A small pneumatic wheel has a rim in two spun halves of 1.5 mm soft steel, bolted together through the hub by three M8 bolts on a 35 mm radius, and the inner half has no hub flange behind it to stop the tyre's pressure bending its disc. The backing piece wanted here lies against that disc, which is flat out to 46.3 mm from the wheel's axis, and goes over the hub's 42 mm barrel, with the bolts' nuts bearing on it. At 2 bar the tyre can push the halves apart with up to 4 kN; the wheels run through water and grit, and 80 pieces are needed a year.

The push enters near the edge of the disc, outside the bolts. With 4 kN about 10.5 mm beyond the bolt circle, the moment is 42 N·m round the ring. Spread over the metal between the bolt holes, that would put roughly 580 MPa in the 1.5 mm disc alone, far beyond soft steel. A 5 mm plate brings it to about 52 MPa on average, so 6061-T6 aluminium is strong enough and keeps the wheel light.

The outside diameter is 91 mm, which supports the disc almost to the start of its bend and stays 0.8 mm clear of it. The bore is 42.4 mm, an easy fit on the barrel, and the three bolt holes are 9 mm.

Everything is flat and through-cut, so the laser makes the whole piece. It is painted because it sits against steel in the wet.

CAD program (build123d, mm):

```python
"""Rim ring. Backs the inner half against the tyre's pressure, as the hub's flange backs the outer one."""

import math
from build123d import *

STANDING = (Align.CENTER, Align.CENTER, Align.MIN)
CLEAR = {3: 3.4, 4: 4.5, 5: 5.5, 6: 6.6, 8: 9}  # clearance holes
PLATE = 5
RIM_SEAT_R = 50.8
HUB_D = 42
RIM_FACE = [(HUB_D / 2 + 0.2, 0), (RIM_SEAT_R, 0), (RIM_SEAT_R, 27), (67, 30), (73, 37)]
WHEEL_BOLT_R, WHEEL_BOLTS, WHEEL_BOLT_START = 35, 3, 30
RIM_RING_D = 91


def way(degrees):
    return Vector(math.cos(math.radians(degrees)), math.sin(math.radians(degrees)))


def wheel_bolts(z=0):
    return [Pos(way(WHEEL_BOLT_START + k * 360 / WHEEL_BOLTS) * WHEEL_BOLT_R + Vector(0, 0, z)) for k in range(WHEEL_BOLTS)]


with BuildPart() as backing:
    Cylinder(RIM_RING_D / 2, PLATE, align=STANDING)
    Hole(RIM_FACE[0][0])
    with Locations(*wheel_bolts()):
        Hole(CLEAR[8] / 2)

result = backing.part
```
